A quadcopter's battery is strapped to this roof over its electronics bay. With the datum midway between the four main posts, x left and y aft, it is held by M2 screws into posts at (±12.75, ±20.6) and (±10.2, 64.8), and into camera plates at (±12.75, −46.5). The front propellers sweep to 18.7 mm from the centre line at y = −25.6. A battery lead must pass up between the front posts with its 10.2 x 5.2 mm plug on, and the holder of a fixed plug, with bare solder joints in it, rises at the tail within 6.3 mm of the centre line from y = 64.8 aft. The load is 1.9 N at rest and about 12 N in a full-throttle pull, centred near y = 31. Every gram counts, and 1,000 are made a year.

The battery's load falls mostly between the rear and tail posts, 44.2 mm apart. Taken as a simple span with 12 N in the middle, the moment is 12 x 44.2 / 4 = 133 N mm. The plate is 26.4 mm wide there, less two 6 mm windows. At 1.5 mm thick the stress is 133 / (14.4 x 1.5² / 6) = 25 MPa, which phenolic laminate carries.

It is routed top up in one set-up, with eight plain 2.2 mm holes. The edge swells to 16.7 mm from the centre line round the main posts, 2.0 mm inside the propellers' sweep, and draws in to 13.2 mm between them.

An 11 x 6 mm opening passes the loose plug with 0.4 mm a side. A notch 13.4 mm wide in the tail clears the fixed plug's holder by 0.4 mm a side and keeps the plate's edge off the joints.

The model, in build123d:

```python
"""Top plate."""

import math
from build123d import *

PLATE_T = 1.5
CLEAR_D = 2.2
POST_X, POST_Y = 12.75, 20.6
TAIL_X, TAIL_Y = 10.2, 64.8
CAGE_FRONT_Y = -51.5  # this and the next place the camera plates' lower screws, which are not in this plate
CAGE_REAR_Y = -41
CAGE_TOP_Y = -46.5
FRONT_SWEEP = -5
REAR_SWEEP = 49.3
OUTLINE_R = 1.5
WINDOW_R = 0.8
TOP_NOTCH = [(6, -43.5), (9, -50.5)]
TOP_EDGE = [(15, -50.5), (16.7, -48.5), (16.7, -44.8), (14.3, -40), (14.3, -31), (16.7, -26.5), (16.7, -18.5), (13.2, -13.5), (13.2, 12),
            (16.7, 17), (16.7, 22.5), (13.2, 27), (13.2, 57), (14.3, 59.5), (14.3, 66), (12, 68.8)]
TOP_TAIL_NOTCH = [(6.7, 68.8), (6.7, 63.5), (4.7, 61.5)]  # rear lead cutout; keeps the plate's edge off the plug's solder joints
DECK_CENTRE_WINDOW = [(3, 13), (5.5, 17), (5.5, 24.5), (0, 29.3)]
DECK_SIDE_WINDOWS = [
    [(2.5, -7), (6, -7), (8.5, -3.5), (8.5, 9), (2.5, 6)],
    [(2.5, 32.5), (8.5, 28), (8.5, 41), (5.5, 44.5), (2.5, 44.5)],
]
TOP_CENTRE_WINDOWS = [
    [(5.5, -25), (5.5, -19)],  # front lead cutout, which passes an XT30 plug
    DECK_CENTRE_WINDOW,
]
TOP_SIDE_WINDOWS = [
    [(10.2, -42), (10.2, -32), (8.2, -32), (6.8, -35)],
    [(3, -16), (8.5, -16), (8.5, -10), (3, -12.5)],
    *DECK_SIDE_WINDOWS,
    [(2.5, 53), (8.3, 48.5), (8.3, 56), (2.5, 56)],
]


def both_sides(half):
    """A symmetric polygon from its left half."""
    return half + [(-x, y) for x, y in reversed(half) if x]


def with_twins(polygons):
    return [side for p in polygons for side in (p, [(-x, y) for x, y in reversed(p)])]


def pairs(*points):
    return [(side * x, y) for x, y in points for side in (1, -1)]


def on_arm(front, along, across=0):
    """A place on a left arm, measured from its inner screw; across is positive aft."""
    sweep = math.radians(FRONT_SWEEP if front else REAR_SWEEP)
    return (POST_X + along * math.cos(sweep) - across * math.sin(sweep),
            (-POST_Y if front else POST_Y) + along * math.sin(sweep) + across * math.cos(sweep))


FRONT_POSTS = pairs(on_arm(True, 0))
REAR_POSTS = pairs(on_arm(False, 0))
TAIL_POSTS = pairs((TAIL_X, TAIL_Y))
CAGE_FRONTS, CAGE_REARS, CAGE_TOPS = (pairs((POST_X, y)) for y in (CAGE_FRONT_Y, CAGE_REAR_Y, CAGE_TOP_Y))
TOP_OUTLINE = both_sides(TOP_NOTCH + TOP_EDGE + TOP_TAIL_NOTCH)
TOP_WINDOWS = [*map(both_sides, TOP_CENTRE_WINDOWS), *with_twins(TOP_SIDE_WINDOWS)]


def rounded(points, radius):
    """A polygon with rounded corners."""
    with BuildSketch(mode=Mode.PRIVATE) as shape:
        Polygon(*points, align=None)
        fillet(shape.vertices(), radius)
    return shape.sketch


def plate_shape(outline, windows, outline_r=OUTLINE_R):
    with BuildSketch(mode=Mode.PRIVATE) as shape:
        add(rounded(outline, outline_r))
        for window in windows:
            add(rounded(window, WINDOW_R), mode=Mode.SUBTRACT)
    return shape.sketch


with BuildPart() as plate:
    extrude(plate_shape(TOP_OUTLINE, TOP_WINDOWS), PLATE_T)
    with Locations(*CAGE_TOPS, *FRONT_POSTS, *REAR_POSTS, *TAIL_POSTS):
        Hole(CLEAR_D / 2)

result = plate.part
```
